Please design the insulation between a clutch coil and the earthed iron around it. The coil runs on rectified 110 V mains and reaches about 85 °C.

Datum: the bottom of the ring-shaped groove in the iron, on its axis.
- Groove: radii 17.1 and 29.9 mm, 9 mm deep, open on one side.
- Coil: radii 18.6 and 28.0 mm, 7.5 mm high, laid in from the open side. Resin is then poured over it, level with the groove's brim.
- Leads: two wires, up to 1.8 mm each, leave through a 6 mm hole at radius 22.25 mm. It passes through 3.5 mm of iron and then 3 mm of aluminium, and the wires must not touch either.

We need 5,000 a year.

Live wire lies beside earthed iron on three sides and again in the lead hole. One moulding covers all of it: a ring-shaped trough with a tube on its back, in flame-retardant glass-filled nylon that stands the coil's heat.

The wall is 0.85 mm. With the 7.5 mm coil that makes 8.35 mm, leaving 0.65 mm of the groove for resin over the top. Beside the coil about 0.5 mm stays free for resin to run down.

The cup centres on the inner wall of the groove with 0.15 mm of play. Outside it has 0.55 mm, room for the stub that the mould's gate leaves.

The tube is 5.8 mm across and 7.5 mm long, so it stands 1 mm out of the aluminium. Its bore narrows from 4.2 to about 4 mm, enough for both wires. The walls lean slightly for release.

CAD program (FreeCAD, mm):

```python
"""Coil cup. Insulates the coil from the iron, and its leads on their way through the floor; z = 0 on its back."""

import FreeCAD as App
import Part
from FreeCAD import Vector
from math import cos, radians, sin, tan

BOTTOM = 33
WALL = 3
FLOOR = BOTTOM + WALL
FIELD_BACK = 3.5
WINDOW_R = (17.1, 29.9)
FIELD_R = 22.25
LEAD_ANGLE = 220
COIL_H = 7.5
COIL_WALL = 0.85
CUP_R = (WINDOW_R[0] + 0.15, WINDOW_R[1] - 0.55)  # it centres on the inner pole, and leaves room outside for its gate's stub


def polar(radius, angle):
    return radius * cos(radians(angle)), radius * sin(radians(angle))


def turned(*points):
    """The (radius, z) section revolved about z."""
    outline = [Vector(r, 0, z) for r, z in points]
    face = Part.Face(Part.makePolygon(outline + outline[:1]))
    return face.revolve(Vector(0, 0, 0), Vector(0, 0, 1), 360)


def drafted(d, start, end, angle):
    """A round boss or core, d across at z = start, that narrows toward z = end."""
    height = abs(end - start)
    return Part.makeCone(d / 2, d / 2 - height * tan(radians(angle)), height,
                         Vector(0, 0, start), Vector(0, 0, end - start))


def circles_at(shape, z):
    """The circular edges about z at that height."""
    return [e for e in shape.Edges if isinstance(e.Curve, Part.Circle) and abs(e.Curve.Center.z - z) < 1e-4]


(inner, outer), wall, rim, lean = CUP_R, COIL_WALL, COIL_WALL + COIL_H, 0.08
chimney = BOTTOM - FIELD_BACK - FLOOR - 1

cup = turned((inner + lean, 0), (outer - lean, 0), (outer, rim), (outer - wall, rim), (outer - wall - lean, wall), (inner + wall + lean, wall),
             (inner + wall, rim), (inner, rim))
cup = cup.makeFillet(0.4, circles_at(cup, wall))
cup = cup.makeFillet(0.4 + wall, circles_at(cup, 0))

lead = Vector(*polar(FIELD_R, -LEAD_ANGLE), 0)
cup = cup.fuse(drafted(5.8, 0, chimney, 0.55).translated(lead)).removeSplitter()
cup = cup.cut(drafted(4.2, wall, chimney, 0.55).translated(lead))

result = cup
Part.show(result)
```
